Please design the core half for our 90 W flyback transformers, which switch at 100 kHz. Two equal halves meet face to face inside an ETD 34 bobbin and close the magnetic path.

From the bobbin's axis: its bore is 11.3 mm, its cheeks are 25.3 across, and it is 23.6 long. Two rails under it, 12.3 apart, stand on the circuit board and leave 10 mm between bobbin and board; one half's yoke lies between them.

The pair must store about 0.9 mJ in each cycle and give 170 nH for one turn squared. The battery version has ten turns. Keep the flux under 0.3 T. An inverter holds three transformers, so we need 120,000 halves a year.

At 100 kHz the choice is manganese-zinc ferrite, pressed and sintered. I keep to the ETD 34 shape that the bobbin is made for: 34.2 wide, 10.8 thick and 17.3 high, with a round centre leg of 10.7 mm that slides into the 11.3 bore. The window is 12.1 deep, so two halves give 24.2 for the 23.6 mm bobbin. The yoke is 5.2 mm and fits the 10 mm under it.

The energy sits in an air gap. Across a 90 mm² leg, 0.9 mm gives about 125 nH by plain area, and the field that bulges round the gap brings it to about 170; this is to be measured. Ten turns then have 17 uH, 0.9 mJ takes 10.3 A, and the flux is 17 uH x 10.3 / (10 x 90 mm²) = 0.19 T.

Both halves are alike, so each centre leg is ground 0.45 mm short. The outer legs are ground flat in one plane and touch.

CAD program (FreeCAD, mm):

```python
"""Flyback core."""

import FreeCAD as App
import Part
from FreeCAD import Vector

FLYBACK_W, FLYBACK_HALF, FLYBACK_LEG, FLYBACK_WINDOW, FLYBACK_WINDOW_H = 34.2, 17.3, 10.8, 26.3, 12.1  # IEC 63093-6
FLYBACK_GAP = 0.9  # between the centre legs: 170 nH a turn squared


def etd_core(width, half, leg, window, window_h):
    """One half; its ground faces lie on z = 0."""
    core = Part.makeBox(width, leg, half, Vector(-width / 2, -leg / 2, -half))
    base = Vector(0, 0, -window_h)
    winding = Part.makeCylinder(window / 2, window_h, base)
    winding = winding.cut(Part.makeCylinder(leg / 2 - 0.05, window_h, base))
    return core.cut(winding)


core = etd_core(FLYBACK_W, FLYBACK_HALF, FLYBACK_LEG, FLYBACK_WINDOW, FLYBACK_WINDOW_H)
gap = Part.makeCylinder(FLYBACK_LEG / 2 + 1, FLYBACK_GAP / 2, Vector(0, 0, -FLYBACK_GAP / 2))

result = core.cut(gap).removeSplitter()
Part.show(result)
```
